- Squeezes the hose of a spray pump shut as it rolls along it. Three ride on each pump's carrier; 3,000 are needed a year.
- Datum: the carrier's axis. The roller's pin is 6 mm, at 23 mm radius.
- Track round the hose: 38 mm radius.
- Hose: 20 mm outside, 14 mm bore, soft. It must be shut under the roller and hold 2 bar.
- The carrier's flanges are 32 mm apart, with the hose midway; its hub is 20 mm in diameter.
- Two drawn-cup needle bearings, 6 × 10 × 9 mm, run on the pin and are carried by the roller.
- The carrier turns at 950 rpm, 1,100 at most, and passes up to 4 N m to its three rollers.
- Normally dry; wet with chemicals if a hose fails.

The hose's two walls are 3 mm each. A 20 mm roller leaves 38 − 23 − 10 = 5 mm to the track, so it squeezes 6 mm of wall by 1 mm and shuts the hose. It clears the carrier's hub by 3 mm.

Pressed flat, the hose is about 30 mm wide. The roller is 31.5 mm long, so it covers that width and keeps 0.5 mm of end play between the flanges. Its outer edges have 0.5 mm chamfers, which spare the hose.

Rolling on the hose, it spins at about 3.3 times the carrier's speed, some 3,100 rpm on its pin. Hence needle bearings rather than a plain bore. They press into a 9.90 mm bore, one from each end, with a 5 mm wall round them. Acetal needs so tight a fit: the bore grows about 0.001 mm per °C more than the steel cups, so 0.03 mm of interference would be gone at about 50 °C, which a roller kneading a hose in summer can reach, and the cups could then creep along the bore. The 0.10 mm here leaves about 0.07 mm at 50 °C, and stretches the bore by 1%, which acetal bears.

Acetal is light, smooth against the hose and doesn't rust if a hose bursts. The shape is a plain ring, so it is turned from rod, which holds the bore and diameter true to each other without a mould.

The part in OpenSCAD (millimetres):

```openscad
// Pump roller, drawn about its own axis, which stands 23 mm from the carrier's; one end face lies on z = 0.

$fn = 96;

PUMP_ROLLER_D = 20;
CARRIER_Z = [-43, -3];
CARRIER_FLANGE = 4;
PUMP_ROLLER_L = CARRIER_Z[1] - CARRIER_Z[0] - 2 * CARRIER_FLANGE - 0.5;
NEEDLE_BEARING_OD = 10;  // outside diameter, once pressed in
bore = NEEDLE_BEARING_OD - 0.1;  // acetal outgrows the steel cups, and must still grip them when warm
d = PUMP_ROLLER_D;
length = PUMP_ROLLER_L;
edge = 0.5;

rotate_extrude()
    polygon([
        [bore / 2, 0],
        [d / 2 - edge, 0],
        [d / 2, edge],
        [d / 2, length - edge],
        [d / 2 - edge, length],
        [bore / 2, length]
    ]);
```
